At the end of a welding robot, a hand-type laser head of 0.75 kg is gripped by its rectangular handle, 28 mm wide and 22 mm deep with corners rounded to 4 mm, and drawn up against the flat underside of a holder plate. The plate has two M5 threads, 39 mm apart, one on each side of the handle. The handle holds optics, so it mustn't be squeezed hard, yet the head may not slip when its hanging bundle of hoses tugs with 100 N. There is smoke and some spatter; 800 are made a year.

A U-shaped block reaches round the handle from below, and two long M5 screws beside it pull it up. The jaw is 28.2 mm wide, so it also keeps the head from turning. It is 21.5 mm deep, half a millimetre less than the handle, so the screws always press on the handle before the block can touch the plate.

The screws are tightened to only 0.2×1000×5 N mm = 1 N m, since the usual 5 N m would squeeze the handle five times as hard. With 1 kN in each screw, friction on the two faces holds about 2×0.2×2000 = 800 N, eight times the tug. Spread over the 20 by 20 mm that lie flat between the handle's rounded corners, the pressure is only 5 MPa. The 10.5 mm floor bends with 1000×14.5 N mm over 20×10.5²/6 = 367 mm³, or 39 MPa.

It adds to the robot's payload, so it is aluminium, 50 by 20 by 32 mm, milled from flat bar and anodised. The legs are 10.9 mm thick, which leaves over 2.5 mm round each 5.5 mm hole.

The model, in OpenSCAD:

```openscad
// Head clamp.

$fn = 96;

eps = 0.01;

CLEAR_5 = 5.5;
HANDLE = [28, 22];

HEAD_CLAMP = [50, 20, HANDLE[1] + 10];
CLAMP_HOLES = [for (side = [-1, 1]) side * (HEAD_CLAMP[0] - 11) / 2];

JAW_WIDTH = HANDLE[0] + 0.2;
JAW_DEPTH = HANDLE[1] - 0.5;

module jaw() {
    translate([-JAW_WIDTH / 2, -HEAD_CLAMP[1] / 2 - eps, HEAD_CLAMP[2] - JAW_DEPTH])
        cube([JAW_WIDTH, HEAD_CLAMP[1] + 2 * eps, JAW_DEPTH + eps]);
}

module screws() {
    for (x = CLAMP_HOLES)
        translate([x, 0, -0.5])
            cylinder(d = CLEAR_5, h = HEAD_CLAMP[2] + 1);
}

difference() {
    translate([-HEAD_CLAMP[0] / 2, -HEAD_CLAMP[1] / 2, 0])
        cube(HEAD_CLAMP);
    jaw();
    screws();
}
```
